Three fans stand in a row behind a dry-type transformer and blow air up through its coils. They bolt to four steel brackets. This part joins the brackets' rear ends and carries the fans' supply cable.

- Datum: the middle of the row, at the brackets' rear ends.
- Brackets: at x = ±180 and ±500, each 60 mm wide and 5 thick.
- Fans: centred at x = -360, 0 and 360. Their flat undersides are level with the brackets' tops and reach 30 mm behind the datum. The row's right end is at x = 527.
- Cable: 5.8 mm thick, tied at three points behind each fan, at most 90 apart. It then turns forward round the right end and needs one more tie there.
- Floor anchors: at x = ±330, 65 mm behind the datum. Keep 20 mm round each axis free for a socket from above.
- Indoors, air up to 40 °C.
- 600 a year.

The rail only has to tie four bracket ends together and hold a light cable, so a flat strip is enough. It is laser-cut from S235 plate, 1,090 x 40 x 5 mm, and welded to the brackets. The laser cuts outline and slots together and needs no tool at 600 a year.

It is as thick as the brackets, so its top lies level with theirs and the fans' undersides fit over it.

Of the 40 mm width, 30 lies under the fans. The other 10 holds nine slots of 12 x 5 that begin where the fans end, with a 5 mm web outside them for the ties to loop round. They stand 85 apart behind each fan. The rear edge stays 25 mm from the anchors' axes.

The right end runs 15 mm past the last bracket. That makes room for a tenth slot, turned crosswise at x = 535 to 540, outside the fan's end.

The model, in CadQuery:

```python
"""Fan rail. The origin is the middle of its underside, 20 mm behind the datum; +y is to the rear."""

import cadquery as cq

PITCH = 360
LIMB_X = (-PITCH, 0, PITCH)
LOWER_L = 1090
BRACKET_T = 5
RAIL_L, RAIL_W, RAIL_END_TIE = LOWER_L, 40, 12
TIE_SLOT = (12, 5)
TIE_SLOT_EDGE = 7.5
RAIL_TIE_X = (-70, 15, 100)

rail = (
    cq.Workplane("XY")
    .rect(RAIL_L, RAIL_W)
    .pushPoints([(x + dx, RAIL_W / 2 - TIE_SLOT_EDGE) for x in LIMB_X for dx in RAIL_TIE_X])
    .slot2D(*TIE_SLOT)
    .pushPoints([(RAIL_L / 2 - TIE_SLOT_EDGE, RAIL_END_TIE - RAIL_W / 2)])
    .slot2D(*TIE_SLOT, angle=90)
    .extrude(BRACKET_T)
)

result = rail
```
